Sixty thousand cutting blades a year, three for each robotic lawn mower. A blade swings freely on a shoulder screw, 6 mm across with 1.2 mm of free height, under a flat disc. The pivot runs at 88 mm from the disc's axis at 3,200 rpm, in either direction, and the disc's edge is at 98 mm. The tips must sweep a circle of 225 mm; a guard wall stands at a radius of 117.5 mm, and a blade that swings must not touch it. It cuts wet grass, meets stones and twigs, and the owner changes it at home.

The blade should cut by speed and give way to a stone, so it is small and light: 35 x 18 x 0.6 mm, about 2.6 g. At 3,200 rpm it pulls on its pivot with 0.0026 x 335² x 0.095 = 28 N, which is nothing for the steel round the hole.

It reaches 24.2 mm past the pivot, which puts its rounded corners on the 225 mm circle and 14 mm of edge outside the disc. If it swings, a corner comes out to 113.5 mm, still 4 mm from the guard. The hole is 6.4 mm, so it turns freely on the screw even with some dirt in it.

Both long edges are ground at 20 degrees. When one is blunt, the disc runs the other way and the blade lasts twice as long. I take stainless 420, because it can be hardened and resists rust in wet grass. It is stamped, hardened and then ground.

The model, in CadQuery:

```python
"""Blade. It swings about the origin; both long edges cut."""

import math
import cadquery as cq

cut_r = 112.5
blade_size, blade_hole, blade_bevel, pivot_r = (35, 18, 0.6), 6.4, 20, 88
blade_reach = round(math.sqrt(cut_r**2 - (blade_size[1] / 2 - 1) ** 2) - pivot_r, 1)


def tan(degrees):
    return math.tan(math.radians(degrees))


length, width, t = blade_size
bevels = (
    cq.Workplane("YZ")
    .polyline([(width / 2, 0.1), (width / 2 + 1, 0.1), (width / 2 + 1, t + 0.1), (width / 2 - t / tan(blade_bevel), t + 0.1)])
    .close()
    .extrude(length, both=True)
    .mirror("XZ", union=True)
)

result = (
    cq.Workplane("XY")
    .moveTo(blade_reach - length / 2, 0)
    .rect(length, width)
    .extrude(t)
    .edges("|Z")
    .fillet(1)
    .cut(cq.Workplane("XY").circle(blade_hole / 2).extrude(t))
    .cut(bevels)
)
```
